- The one hinge of a small stapler; lid, magazine and base all turn on it.
- It passes through three nested pairs of 0.8 mm steel ears with 2.6 mm holes. From the middle plane, each side, they lie at 4.6 to 5.4, 5.7 to 6.5 and 6.8 to 7.6 mm.
- It goes in from one side once all the ears are in line, and must then stay in for good.
- A wooden cap covers both ends afterwards. Its recess reaches 8.5 mm from the middle plane, with ends rounded to 5 mm radius in plan, and 2.5 mm above the axis.
- Load: up to 150 N across it, if somebody presses right over the hinge.
- Indoors, no upkeep; 20,000 a year.

Access from one side and a permanent hold suggest a semi-tubular rivet: headed at one end, hollow at the other, and rolled over once it is through. It is cold headed from 304 stainless wire, ductile enough to roll and in no need of plating.

The shank is 2.5 mm, 0.1 mm under the holes. At 150 N each side shears with 75 / 4.9 = 15 MPa. Between its two heads it measures 15.3 mm over ears of 15.2 mm, so the rolling does not pinch the joint.

The hollow is 1.7 mm across and, but for its pointed bottom, ends 0.35 mm inside the outer ear's face. Its 0.4 mm rim therefore rolls long before the solid shank yields. Both heads finish 3.6 mm across and 0.45 mm high, 8.1 mm from the middle, which fits the recess. A 0.15 mm fillet strengthens the solid head.

Once rolled, the hollow end is 1 mm too wide for the holes, so the pin is ordered, and drawn, with that end still straight: 2.5 mm across, reaching 9 mm from the middle, with a 0.2 mm lead on its rim and the hollow 1.75 mm deep before its point. `RIVETED = True` draws it rolled over, as it sits in the stapler.

The model, in CadQuery:

```python
"""Hinge pin."""

import cadquery as cq

SHEET = 0.8
PIN_D = 2.5
PIN_PLAY = 0.05
PIN_HEAD_D, PIN_HEAD_H, PIN_RIM, PIN_FILLET = 3.6, 0.45, 0.2, 0.15
PIN_BORE, BORE_DEPTH, ROLL_L, ROLL_H, PIN_LEAD = 1.7, 0.4, 1.35, 0.45, 0.2  # its hollow end, which is rolled over
ARM_X = 6.8
RIVETED = False  # as ordered; True draws it rolled over, as it sits in the stapler


def pin_profile():
    """Semi-tubular, along z between the outer faces of the arm, which has the outermost ears.

    Before it is rolled over, the hollow end is straight and has a lead.
    """
    half, shank, bore, head = ARM_X + SHEET + PIN_PLAY, PIN_D / 2, PIN_BORE / 2, PIN_HEAD_D / 2
    rim = [(shank, -half), (head, -half), (head, -half - ROLL_H), (bore, -half - ROLL_H)]
    straight = [(shank, 2 * PIN_LEAD - half - ROLL_L), (shank - PIN_LEAD, -half - ROLL_L), (bore, -half - ROLL_L)]
    return [(0, half + PIN_HEAD_H), (head, half + PIN_HEAD_H), (head, half), (shank, half),
            *(rim if RIVETED else straight), (bore, BORE_DEPTH - half), (0, 2 * BORE_DEPTH - half)]


pin = (
    cq.Workplane("XZ")
    .polyline(pin_profile())
    .close()
    .revolve(360, (0, 0, 0), (0, 1, 0))
)

# the shank's edge under the head, then the head's rim and, once it is rolled over, those of the hollow end
pin = pin.edges(cq.selectors.RadiusNthSelector(-2)).edges(">Z").fillet(PIN_FILLET)
pin = pin.edges("%CIRCLE").edges(">Z or <Z" if RIVETED else ">Z").fillet(PIN_RIM)

result = pin
```
